A 2 kg fire extinguisher, 3.8 kg with its bracket, hangs on the hose guard of a tracked mining machine, and this plate carries it. The guard's top rail is a level steel tube of 33.7 mm diameter with its centre at height 1,110 mm, and the plate lies against the tube's side. The guard's lower bar, 25 mm in diameter, runs straight below the rail with its centre at height 945 mm, and passes 4 mm behind the plate. The bracket is 30 mm wide and 4 mm thick, and reaches from height 985 to 1,300 mm. Two M6 × 12 screws hold it at 1,000 and 1,040 mm. The bottle's centre stands 47 mm off the bracket's back. Expect jolts of 5 g on the tracks, and water. Twelve are built each year.

The load is small: 3.8 kg at 5 g is 186 N, and at 47 mm it bends an 80 × 6 mm section to about 20 MPa, with the screw hole taken off. The screws decide the thickness instead. At 6 mm the plate takes six turns of M6 thread, so no nuts are needed behind it, and the 12 mm screws pass right through.

It is cut from S235 plate, drilled in a jig, tapped and painted yellow. It is welded to the tube along the line where the two touch.

The plate runs from height 925 to 1,330 mm, so the whole bracket is backed, with 60 mm to spare below and 30 mm above. Its width of 80 mm leaves 25 mm on each side of the bracket. The corners are rounded to 10 mm, as people reach past them.

CAD program (CadQuery, mm):

```python
"""Bottle plate, drawn lying flat: y is the height, x runs along the tube, and the face z = 0 lies against it. GUARD_LOW is the height of the guard's lower bar."""

import cadquery as cq

GUARD_LOW = 945

BOTTLE_SCREWS = [(0, 1000), (0, 1040)]

result = (
    cq.Workplane("XY")
    .box(80, 1330 - (GUARD_LOW - 20), 6, centered=(True, False, False))
    .translate((0, GUARD_LOW - 20, 0))
    .edges("|Z")
    .fillet(10)
    .cut(cq.Workplane("XY").pushPoints(BOTTLE_SCREWS).circle(6 / 2).extrude(6))
)
```
